- Quietens the exhaust of an air ejector on a robot gripper; people work a metre away.
- Sits in a pocket 38 × 31 mm with 4 mm corners. A slotted cover closes it 5.2 mm above a ledge that runs round the edge, 2 mm wide but cut to 0.2 mm in two places. All the air must go through the part and none round it.
- Flow: 465 L/min at most, with some oil and carton dust, at −10 to 60 °C.
- Back pressure: under 5 kPa, slots included.
- Replaced by hand when dirty. Two per gripper, 1,000 a year.

The part needs to be porous, soft enough to seal its own rim and cheap enough to throw away. Polyester needle felt does all three, and a steel-rule die cuts it in one stroke.

The outline fills the pocket, 38 × 31 mm with 4 mm corners. The felt is 6 mm thick in a 5.2 mm space, so the cover presses its rim onto the ledge. Where the ledge is cut narrow, a little air may still slip past.

Inside the ledge 34 × 27 mm is open, about 918 mm². At 465 L/min the air moves at 8.4 m/s, and felt that takes 0.2 kPa at 1 m/s takes about 1.7 kPa. The slots crowd the flow, so I expect nearer 4 kPa in use. That and the noise remain to be measured.

CAD program (FreeCAD, mm):

```python
"""Silencer. Polyester needle felt, 0.2 kPa at 1 m/s."""

import FreeCAD as App
import Part
from FreeCAD import Vector

PAD_L = 38
PAD_W = 31
PAD_T = 6
POCKET_R = 4

pad = Part.makeBox(PAD_L, PAD_W, PAD_T, Vector(-PAD_L / 2, -PAD_W / 2, 0))
corners = [
    e for e in pad.Edges
    if abs(e.Vertexes[0].Z - e.Vertexes[-1].Z) > PAD_T / 2
]
pad = pad.makeFillet(POCKET_R, corners)

result = pad
Part.show(result)
```
